A rubber scraper wipes the underside of a conveyor belt over a litter bin, and this beam holds it. It is welded between two side plates 990.5 apart. Measure down from the belt's lower face: flights on the belt sweep to 40, the rim of the bin slides past at 102, and five M5 screws clamp the scraper's upright strip at 70, on the centre line and at 200 and 400 to each side. The belt runs forward, so it pushes the strip against the beam with about 20 N in all as flights pass. Wet litter and spray reach everything here. One per boat, 60 a year.

Between the flights at 40 mm and the bin's rim at 102 there are 62 mm, and the beam has to stay clear of both. A flat strip 40 mm high, centred on the screws, leaves about 10 mm to the flights and 12 to the rim. I cut it by laser from 4.76 mm 5052 with its five 5.5 mm holes, and it needs no bend. Standing on edge it is stiff up and down, so the scraper keeps its pressure on the belt. Fore and aft it is softer: with welded ends, 20 N moves the middle by 20 × 990³/(384 × 70,000 × 360) = 2 mm. That shifts the rubber along the belt and not away from it, so I accept it and save a folded section that would catch litter.

The part in FreeCAD (millimetres):

```python
"""Scraper beam, drawn lying flat: in the boat x points up, y runs from side plate to side plate, and z is the thickness.

The origin is at the middle screw hole, 70 below the belt's lower face.
"""

import FreeCAD as App
import Part
from FreeCAD import Vector

HALF_GAP = 500
PLATE = 4.76
INNER = HALF_GAP - PLATE  # inboard face of a side plate
SCRAPER_BEAM = 40
SCRAPER_YS = (-400, -200, 0, 200, 400)
length = SCRAPER_BEAM
width = 2 * INNER
thickness = PLATE
holes = {5.5: [(0, y) for y in SCRAPER_YS]}

piece = Part.makeBox(length, width, thickness, Vector(-length / 2, -width / 2, 0))
for d, places in holes.items():
    for x, y in places:
        piece = piece.cut(Part.makeCylinder(d / 2, thickness + 2, Vector(x, y, -1)))

result = piece
Part.show(result)
```
